Needed: a part between two bolt heads and the underside of a carbon laminate spring, in the rear clamp of a prosthetic foot. 3,000 a year.

- The bolts are M8 with hexagon heads 13 mm across flats, 17 mm apart, in 8.4 mm holes through the spring. The datum is midway between them, on the spring's flat underside.
- Each bolt pulls with 15.6 kN. The laminate should not take this from the bare heads.
- The 20 mm bolts leave 2 mm at most for this part.
- Two open 2.55 mm dowel holes in the spring, 9.5 mm behind the datum and 8 mm either side, must be covered.
- Ahead, a rubber wedge comes within 12 mm of the bolt line. Behind, the spring ends at 16.3 mm. At the bolts it is about 41 mm wide.
- It is exposed to salt and chlorinated water.

One flat plate under both heads does the whole job. I laser cut it from 1.5 mm stainless steel 316, which bears salt water, then tumble the edges and blacken it.

A head's washer face may be as small as 11.6 mm. Bare on an 8.4 mm hole it bears on π/4 × (11.6² − 8.4²) = 50 mm², about 310 MPa. If the load spreads at 45° through the plate, the ring grows to 14.6 mm and 112 mm², and the laminate sees about 140 MPa.

The holes are kept to 8.4 mm so that each head still rests on a wide ring. The plate runs from 8.5 mm ahead of the bolts, clear of the wedge, to 15 mm behind them, where it covers both dowel holes and stays inside the spring's end. Its flanks narrow rearwards with the spring, and the front corners are rounded to 5 mm.

The part in FreeCAD (millimetres):

```python
"""Clamp plate. The origin is midway between the bolts on the heads' side, one plate thickness below the spring's underside; x runs rearwards, z towards the spring."""

import FreeCAD as App
import Part
from FreeCAD import Vector

PLATE_T = 1.5
BOLT_SPAN = 17
BOLT_HOLE = 8.4  # ISO 273 fine, in the plate too, which then bears each head on a wide ring
BOLTS = [(0, -BOLT_SPAN / 2), (0, BOLT_SPAN / 2)]
PLATE_FLANK = [(-8.5, 19.8), (4, 17.6), (13, 11.6)]
PLATE_END = 15
PLATE_R = 5

flank = [Vector(x, y, 0) for x, y in PLATE_FLANK]
mirrored = [Vector(x, -y, 0) for x, y in PLATE_FLANK]
front, _, corner = flank
plan = Part.Wire([
    Part.LineSegment(front, mirrored[0]).toShape(),
    Part.Arc(*mirrored).toShape(),
    Part.Arc(mirrored[2], Vector(PLATE_END, 0, 0), corner).toShape(),
    Part.Arc(*reversed(flank)).toShape(),
])
plate = Part.Face(plan).extrude(Vector(0, 0, PLATE_T))

# The two upright edges at the front
front_edges = [
    e for e in plate.Edges
    if abs(e.CenterOfMass.x - front.x) < 0.01 and abs(e.CenterOfMass.z - PLATE_T / 2) < 0.01
]
plate = plate.makeFillet(PLATE_R, front_edges)

for x, y in BOLTS:
    plate = plate.cut(Part.makeCylinder(BOLT_HOLE / 2, PLATE_T + 2, Vector(x, y, -1)))

result = plate
Part.show(result)
```
